Needed: 1.26 million sheets a year for the rotor of a three-phase stepper motor with a full step of 1.2°.

- Six cores, each 21 mm long, sit on one shaft in pairs with a magnet between. The two cores of a pair must stand half a tooth apart.
- Stator bore 68.3 mm; the finished air gap is 0.12 mm a side. Stator teeth have 1.5 mm tips.
- Magnets: Ø62 mm outside.
- Shaft: Ø25.96 mm, with one straight keyway 5 mm wide, its floor 11.15 mm from the axis. Cores are glued on.
- The sheets together pass 20 N·m to the keyway.
- The flux alternates as the teeth pass, up to 833 Hz.

Three phases give six steps a tooth, so 1.2° asks for 360 / 7.2 = 50 teeth. Their tips are 1.5 mm wide like the stator's, and 1.9 mm high. The roots lie on Ø64.3 mm, outside the magnet.

One sheet serves both cores of a pair. A tab in the bore stands a quarter pitch, 1.8°, from a tooth. A core that is turned over then stands 3.6° on, half a tooth, in the same keyway. No second die is needed.

The tab is 4.94 mm wide and clears the keyway's floor by 0.15 mm. At 12 mm from the axis each sheet passes 20,000 / 12 / 252 = 6.6 N, about 9 MPa on the tab's edge.

Sheets are stamped from 0.5 mm M400-50A with a bonding varnish, which makes each core one block. Teeth are blanked 0.1 mm proud, then ground to 68.06 mm on the shaft.

CAD program (FreeCAD, mm):

```python
"""Rotor lamination. Electrical steel M400-50A with a bonding varnish, about its middle plane"""

import math
import FreeCAD as App
import Part
from FreeCAD import Vector

SHEET = 0.5  # over its insulating coat; the stack is made up to its length within half a sheet
BORE, AIR_GAP = 68.3, 0.12
TOOTH_TIP = 1.5
ROTOR_D = BORE - 2 * AIR_GAP
ROTOR_TEETH, ROTOR_TOOTH_H, ROTOR_TOOTH_ROOT = 50, 1.9, 2.3
CORE_BORE = 26
TAB_W, TAB_AT = 5, 11.3


def polar(r, angle):
    return r * math.cos(math.radians(angle)), r * math.sin(math.radians(angle))


def turned(point, angle):
    """A point (x, y) turned about the axis."""
    c, s = polar(1, angle)
    return point[0] * c - point[1] * s, point[0] * s + point[1] * c


HONING = 0.1  # stock a side on the teeth of stator and rotor


def rotor_corners(radius):
    """Fifty teeth, a quarter pitch off the tab: a core that is turned over stands half a tooth on."""
    root, pitch = ROTOR_D / 2 - ROTOR_TOOTH_H, 360 / ROTOR_TEETH
    tooth = [(root, -ROTOR_TOOTH_ROOT / 2), (radius, -TOOTH_TIP / 2), (radius, TOOTH_TIP / 2), (root, ROTOR_TOOTH_ROOT / 2)]
    return [turned(c, 90 + pitch * (k + 0.25)) for k in range(ROTOR_TEETH) for c in tooth]


TAB_PLAY = 0.06

z = -SHEET / 2
points = [Vector(x, y, z) for x, y in rotor_corners(ROTOR_D / 2 + HONING)]
toothed = Part.Face(Part.makePolygon(points + points[:1])).extrude(Vector(0, 0, SHEET))
sheet = toothed.common(Part.makeCylinder(ROTOR_D / 2, SHEET, Vector(0, 0, z)))

# The bore, with the tab left standing in it
r, half = CORE_BORE / 2, (TAB_W - TAB_PLAY) / 2
foot = math.sqrt(r**2 - half**2)
right, left = Vector(half, foot, z), Vector(-half, foot, z)
tab_left, tab_right = Vector(-half, TAB_AT, z), Vector(half, TAB_AT, z)
bore = Part.Wire([
    Part.Arc(left, Vector(0, -r, z), right).toShape(),
    Part.LineSegment(right, tab_right).toShape(),
    Part.LineSegment(tab_right, tab_left).toShape(),
    Part.LineSegment(tab_left, left).toShape(),
])
sheet = sheet.cut(Part.Face(bore).extrude(Vector(0, 0, SHEET)))

result = sheet
Part.show(result)
```
